We need the stand of a desktop robot camera, 50,000 a year. It is seen from above and used on indoor shelves.

- Datum: floor level, midway between the robot's feet; x sideways, y toward its back, in mm.
- Two feet stand at x = -33.9 and 33.9, y = 0. Each sole is 11 long in y and spans 30.4 to 37.4 in x. The soles are 8.9 above the floor. From there up, each foot widens toward the robot's middle, by 0.7 per mm of height.
- Each foot takes one 2.9 x 9.5 thread-forming screw from below, head 5.5 across, and needs at least 6 of thread. A driver must reach the screws.
- A soft pad, 1 thick, will be stuck underneath. It has a 7 mm hole below each screw.
- The robot weighs 420 g in all. Its centre of mass is about 89 up and 10 behind the feet, and shifts by up to 2 as the head turns.
- It must not tip on a 10 degree slope in any direction.
- A hand may press down with 100 N, half on each foot.
- Its footprint must stay within 120 mm across.

The feet set the size; for the 10 degree slope alone, a pad of 2 x (89 tan 10° + 2) = 35 mm would do. I centre a round base 10 mm behind the feet, under the centre of mass. At 89 mm across, with an 88 mm pad, it tips at about atan(42/89) = 25 degrees in the worst direction. The front corners of the feet lie 40.5 mm from its centre, so they stay almost 4 mm inside the rim.

It is an injection moulded ABS tray, open below, with a 2 mm top and rim and a 0.6 mm rounded edge. Ribs, 0.9 mm thick at their lower edge and 1.1 mm at the root, stiffen it: six spokes, a 30 mm ring, and one rib from spoke to spoke under each foot, where the 50 N comes down. Their roots are 55% of the 2 mm top. Ribs of 1.1 mm at the edge would be 1.3 mm at the root, which is 65%, over the usual 60%, and might show as sink marks on the face that is seen.

Each foot sits in a pocket 0.6 mm deep, which stops it from turning about its single screw. Below it a 6.4 mm well sinks the screw's head and leaves 2.9 mm of plastic to clamp. The screw then has 6.6 mm in the foot. All ribs and wells draw straight down, so the mould needs no slides.

CAD program (FreeCAD, mm):

```python
"""Base."""

import math
import FreeCAD as App
import Part
from FreeCAD import Vector

GLUE = 0.1
BASE_CLEAR = 3.2
RIB = 0.9  # at the lower edge; the root is 0.2 thicker, 55% of the top
FOOT = [(30.4, 8.9), (37.4, 8.9), (36.5, 21.5), (33, 21.5), (25.4, 16.2)]  # x, z
FOOT_DEEP, FOOT_X = 11, 33.9
BASE_D, BASE_Y, BASE_TOP, BASE_WALL = 89, 10, 9.5, 2
PAD_THICK = 1
BASE_SEAT, BASE_WELL, BASE_HUB, BASE_RIBS = 6, 6.4, 30, 6
BASE_SCREWS = [(side * FOOT_X, 0) for side in (-1, 1)]


def tan(degrees):
    return math.tan(math.radians(degrees))


r, under, sole = BASE_D / 2, BASE_TOP - BASE_WALL, FOOT[0][1]
deep = under - PAD_THICK
centre = Vector(0, BASE_Y, PAD_THICK)

base = Part.makeCone(r, r - 0.15, BASE_TOP - PAD_THICK, centre)
base = base.cut(Part.makeCone(r - BASE_WALL, r - BASE_WALL - 0.15, deep, centre))
rim = [e for e in base.Edges if isinstance(e.Curve, Part.Circle) and abs(e.CenterOfMass.z - BASE_TOP) < 0.01]
base = base.makeFillet(0.6, rim)

hub = BASE_HUB / 2
ring = Part.makeCone(hub + RIB / 2, hub + RIB / 2 + 0.1, deep, centre)
ring = ring.cut(Part.makeCone(hub - RIB / 2, hub - RIB / 2 - 0.1, deep, centre))
ribs = [ring]

section = Part.Face(Part.makePolygon([
    Vector(-RIB / 2, 0, PAD_THICK),
    Vector(RIB / 2, 0, PAD_THICK),
    Vector(RIB / 2 + 0.1, 0, under),
    Vector(-RIB / 2 - 0.1, 0, under),
    Vector(-RIB / 2, 0, PAD_THICK),
]))
spoke = section.extrude(Vector(0, r - 1 - hub, 0)).translated(Vector(0, hub, 0))
for k in range(BASE_RIBS):
    ribs.append(spoke.rotated(Vector(0, 0, 0), Vector(0, 0, 1), 360 * k / BASE_RIBS).translated(Vector(0, BASE_Y, 0)))

reach = FOOT_X / tan(360 / BASE_RIBS)  # a rib runs from spoke to spoke under each foot
for x, y in BASE_SCREWS:
    ribs.append(section.extrude(Vector(0, 2 * reach, 0)).translated(Vector(x, BASE_Y - reach, 0)))
    ribs.append(Part.makeCone(BASE_WELL / 2 + RIB, BASE_WELL / 2 + RIB + 0.1, deep, Vector(x, y, PAD_THICK)))
base = base.multiFuse(ribs).removeSplitter()

seat = Part.makeBox(
    FOOT[1][0] + GLUE - FOOT[0][0] + 0.6,
    FOOT_DEEP + 2 * GLUE,
    BASE_TOP - sole,
    Vector(FOOT[0][0] - 0.6, -FOOT_DEEP / 2 - GLUE, sole),
)
cuts = [seat, seat.mirror(Vector(0, 0, 0), Vector(1, 0, 0))]
for x, y in BASE_SCREWS:
    cuts.append(Part.makeCone(BASE_WELL / 2, BASE_WELL / 2 - 0.1, BASE_SEAT - PAD_THICK, Vector(x, y, PAD_THICK)))
    cuts.append(Part.makeCylinder(BASE_CLEAR / 2, 12, Vector(x, y, 0)))
for tool in cuts:
    base = base.cut(tool)

result = base.removeSplitter()
Part.show(result)
```
